- Job: a toothed belt turns a ball nut, which lifts a robot's tool shaft. This is the pulley on the nut.
- Belt: HTD 5M, 15 mm wide. The motor has 25 teeth, and the nut must turn at five eighths of its speed, up to 3,125 rpm.
- Nut, axis upright: spigot 52 mm across and 13 long, pointing down, with six M6 threads, 12 deep, on a 38 mm circle in its end face. A 25 mm shaft passes through.
- The belt's middle runs 3 mm above that end face.
- A fixed bearing begins 13 mm above the end face. Another pulley's rim, 55 mm across inside, turns 8.5 mm below it. Inside that rim, screw heads begin 11.25 mm below the end face.
- A separate flange, 1.5 mm thick, goes under the teeth on the same screws.
- Torque: 3.1 N m at peak.
- Quick starts and stops, so low inertia counts. 500 a year.

Five eighths of the motor's speed means 40 teeth, 62.5 mm over the tips. That is just large enough to slip over the 52 mm spigot, with 3 mm of metal left under the grooves. So the pulley sits round the nut, not below it, and the belt pulls close to the bearing.

The toothed face is 17 mm for a 15 mm belt. It ends 1.5 mm short of the bearing above. Below the nut's end face a 5.5 mm web closes the pulley, and with the loose flange that makes 7 mm, which leaves 1.5 mm to the next rim. Six M6 screws clamp web and flange together. Their heads dip into that rim, so they are button heads, 3.3 mm high, which clear the screws there by 0.95 mm. Cap heads, 6 mm high, would strike them. At 3.1 N m the belt pulls about 97 N, so friction under the screws carries it easily.

Aluminium 6061 keeps the inertia low. The blank is cut from toothed bar and turned inside, which needs no gear cutting. The bore through the web is 27 mm, 1 mm clear of the shaft all round.

CAD program (CadQuery, mm):

```python
"""Lift pulley, drawn upside down: the nut's end face lies on z = 0, and the nut on its -z side."""

import math
import cadquery as cq


def polar(r, angle):
    return (r * math.cos(math.radians(angle)), r * math.sin(math.radians(angle)))


CLEAR = {3: 3.4, 4: 4.5, 5: 5.5, 6: 6.6, 10: 11}
LEAD_IN = 0.5
NUT_D = 52
NUT_Z, NUT_PCD, NUT_M = 332, 38, 6
# HTD5 belt
PITCH, FACE, LAND = 5, 17, 0.57
GROOVE, DEPTH, FLARE, TIP = 3.2, 2.16, 6, 0.48
TEETH, BELT_Z = 40, 335
PULLEY_BORE = 27

mid = NUT_Z - BELT_Z
low, high = mid - FACE / 2, mid + FACE / 2


def tip_d(teeth):
    return teeth * PITCH / math.pi - 2 * LAND


def toothed_wheel(teeth):
    """Round-bottomed grooves with flared flanks and rounded tips."""
    outside, r = tip_d(teeth) / 2, GROOVE / 2
    x0, y0 = polar(r, 90 + FLARE)
    dx, dy = polar(r, FLARE)
    gap = (
        cq.Workplane("XY")
        .moveTo(x0, y0)
        .threePointArc((-r, 0), (x0, -y0))
        .lineTo(x0 + dx, -y0 - dy)
        .lineTo(x0 + dx, y0 + dy)
        .close()
        .extrude(FACE)
        .val()
    )
    gaps = (
        cq.Workplane("XY", origin=(0, 0, low))
        .polarArray(outside - DEPTH + r, 0, 360, teeth)
        .eachpoint(lambda loc: gap.moved(loc), useLocalCoordinates=True)
    )
    return (
        cq.Workplane("XY", origin=(0, 0, low))
        .circle(outside)
        .extrude(FACE)
        .cut(gaps)
        .edges("|Z")
        .filter(lambda e: math.hypot(e.Center().x, e.Center().y) > outside - 0.01)
        .fillet(TIP)
    )


# From the screws' side to the nut's.
inside = (
    cq.Workplane("XZ")
    .polyline([
        (0, high),
        (PULLEY_BORE / 2, high),
        (PULLEY_BORE / 2, 0),
        (NUT_D / 2, 0),
        (NUT_D / 2, low + LEAD_IN),
        (NUT_D / 2 + LEAD_IN, low),
        (0, low),
    ])
    .close()
    .revolve(360, (0, 0), (0, 1))
)

pulley_holes = (
    cq.Workplane("XY")
    .polarArray(NUT_PCD / 2, 0, 360, 6)
    .circle(CLEAR[NUT_M] / 2)
    .extrude(high)
)

result = toothed_wheel(TEETH).cut(inside).cut(pulley_holes)
```
